The skid ties two legs of a drone together along one side, and carries one end of the bar from which cargo hangs.

Work in the skid's own plane, with the datum midway between the legs at ground-tube height. Clamps for 25.4 mm round tube sit at ±270 mm on the datum line, each 48 mm long, with M5 bolts square to the plane. A third such clamp, also 48 mm long, sits at 0 mm and 130 mm up. Its bolt passes through the tube from top to bottom, 15° out of the plane. Rubber feet push 27 mm onto the ends, just outboard of the outer clamps.

In a pull-up the cargo bar drags down with 490 N at the middle. A hard landing puts 540 N on each foot. It scrapes through stubble and mud. Yearly need: 400.

All three clamps want the same round tube, so one bent length of it joins them without a weld. It is 6061, 25.4 × 2.1 mm. The bends have a 55 mm centreline radius, which stretches the outer wall by 12.7 / 55 = 23%. The tube is therefore bent soft, then solution-treated, quenched and aged to T6. Ageing alone would leave it soft, with a yield near 55 MPa.

Straight ends run out to ±324 mm. From them the tube climbs at 50° to a flat crown 130 mm up. The lower bends finish 4 mm short of the clamps, and the crown keeps about 160 mm straight for its own.

With 490 N in the middle of a 540 mm span, the moment is 66 N·m. The crown's bolt hole cuts the top and bottom of the tube, where bending is greatest. The section left there, about 590 mm³, sees 112 MPa. The holes at the legs lie on the neutral axis. All holes are drilled in a jig after ageing.

The model, in CadQuery:

```python
"""Skid."""

import math
import cadquery as cq

CROSS_HOLE = 5.3
LEG_LEAN = 15
LEG_Y = 270
SKID_D = 25.4
SKID_RISE = 130
SKID_ANGLE = 50
SKID_R = 55
SKID_KNEE = 216
SKID_END = 324
SKID_CROWN = SKID_KNEE - SKID_RISE / math.tan(math.radians(SKID_ANGLE))
SKID_WALL = 2.1

# Distance from each corner of the path to the ends of its bend
trim = SKID_R * math.tan(math.radians(SKID_ANGLE / 2))
trim_y = trim * math.cos(math.radians(SKID_ANGLE))
trim_z = trim * math.sin(math.radians(SKID_ANGLE))

path = (
    cq.Workplane("YZ")
    .moveTo(-SKID_END, 0)
    .lineTo(-SKID_KNEE - trim, 0)
    .tangentArcPoint((-SKID_KNEE + trim_y, trim_z), relative=False)
    .lineTo(-SKID_CROWN - trim_y, SKID_RISE - trim_z)
    .tangentArcPoint((-SKID_CROWN + trim, SKID_RISE), relative=False)
    .lineTo(SKID_CROWN - trim, SKID_RISE)
    .tangentArcPoint((SKID_CROWN + trim_y, SKID_RISE - trim_z), relative=False)
    .lineTo(SKID_KNEE - trim_y, trim_z)
    .tangentArcPoint((SKID_KNEE + trim, 0), relative=False)
    .lineTo(SKID_END, 0)
)

tube = (
    cq.Workplane("XZ", origin=(0, -SKID_END, 0))
    .circle(SKID_D / 2)
    .circle(SKID_D / 2 - SKID_WALL)
    .sweep(path, transition="transformed")
)

leg_holes = (
    cq.Workplane("YZ")
    .pushPoints([(-LEG_Y, 0), (LEG_Y, 0)])
    .circle(CROSS_HOLE / 2)
    .extrude(SKID_D, both=True)
)
crown_hole = (
    cq.Workplane("XY", origin=(0, 0, SKID_RISE))
    .transformed(rotate=(0, LEG_LEAN, 0))
    .circle(CROSS_HOLE / 2)
    .extrude(SKID_D, both=True)
)

result = tube.cut(leg_holes).cut(crown_hole)
```
